A spraying drone needs its forward obstacle radar hung under the nose. Please design what holds it.

Take the underside of the nose tray as zero height, and the line through its two M4 nuts as zero length. The nuts are 40 mm apart, and the tray is 3 mm aluminium sheet. The radar is 78 x 74 x 22 mm and weighs 0.1 kg. Its back has two M4 threads, 48 mm apart and 9 mm deep, level with its centre. That centre belongs 28 mm ahead and 53 mm down, with the beam 12° above level, because the craft flies nose down. A nose cover leaves a gap 86 mm wide.

The blades pass at up to 73 Hz, and the radar must not resonate with them. Rain, spray and daily rinsing are normal. The number is 100 a year.

Two flat faces at a fixed angle call for one strip of sheet with one fold. 5052 bends without cracking and resists the wet once anodised. Laser cutting and a press brake need no tool of their own at 100 a year.

The foot lies against the tray, with the fold 17 mm ahead of its screws. The leg leans 12° forward on its way down, which points the beam 12° up. It is 72 mm long, with the radar's holes 54 mm from the fold.

Width is 68 mm, leaving 9 mm on each side in the gap. Thickness follows from vibration. At 2.5 mm, with the foot's bending counted, stiffness at the radar is about 60 N/mm. The radar's 0.1 kg also turns and lifts as the sheet bends, which acts like 0.037 kg more, and the leg adds 0.019 kg. That gives √(60,000 / 0.156) / 2π, about 99 Hz, which is clear of 73 Hz only on a rigid tray. The tray is sheet too: if it gives about 0.8 times as much as the bracket, the radar resonates at 73 Hz. So the clearance is not yet proven. Before the series is made, tap the radar on a finished nose and measure its frequency; if it is below 90 Hz, the tray must be stiffened at its nuts. The inside of the bend has a radius equal to the sheet.

The part in CadQuery (millimetres):

```python
"""Radar bracket. The nose points to -y; the line through the tray's nuts is at y = -286, the tray's underside at z = 0."""

import math
import cadquery as cq

PX = (1, 0, 0)
CLEAR = {3: 3.4, 4: 4.5, 5: 5.5, 6: 6.6}  # ISO 273 medium


def mirrored(half):
    """An outline from its half on the +u side."""
    return half + [(-p[0], *p[1:]) for p in half[::-1]]


def sin(angle):
    return math.sin(math.radians(angle))


def cos(angle):
    return math.cos(math.radians(angle))


def tan(angle):
    return math.tan(math.radians(angle))


RADAR_TILT = 12
RADAR_SCREW_X = 24
BRACKET_T, BRACKET_W, BRACKET_Y, BRACKET_DROP, BRACKET_RADAR, BRACKET_SCREW = 2.5, 68, (-276, -303), 72, 54, (20, -286)


def radar_seat():
    """The front radar's place on its bracket, z along its beam."""
    origin = (0, BRACKET_Y[1] - BRACKET_RADAR * sin(RADAR_TILT), -BRACKET_RADAR * cos(RADAR_TILT))
    return cq.Plane(origin=origin, xDir=PX, normal=(0, -cos(RADAR_TILT), sin(RADAR_TILT)))


(back, knee), t = BRACKET_Y, BRACKET_T
tip = (knee - BRACKET_DROP * sin(RADAR_TILT), -BRACKET_DROP * cos(RADAR_TILT))
inner_knee = (knee + t * tan(45 - RADAR_TILT / 2), -t)

bracket = (
    cq.Workplane("YZ")
    .polyline([(back, 0), (knee, 0), tip, (tip[0] + t * cos(RADAR_TILT), tip[1] - t * sin(RADAR_TILT)),
               inner_knee, (back, -t)])
    .close()
    .extrude(BRACKET_W / 2, both=True)
    .edges(cq.selectors.NearestToPointSelector((0, knee, 0)))
    .fillet(2 * t)
    .edges(cq.selectors.NearestToPointSelector((0, *inner_knee)))
    .fillet(t)
)

tray_holes = cq.Workplane("XY").pushPoints(mirrored([BRACKET_SCREW])).circle(CLEAR[4] / 2).extrude(-t)
radar_holes = cq.Workplane(radar_seat()).pushPoints(mirrored([(RADAR_SCREW_X, 0)])).circle(CLEAR[4] / 2).extrude(-t)

result = bracket.cut(tray_holes).cut(radar_holes)
```
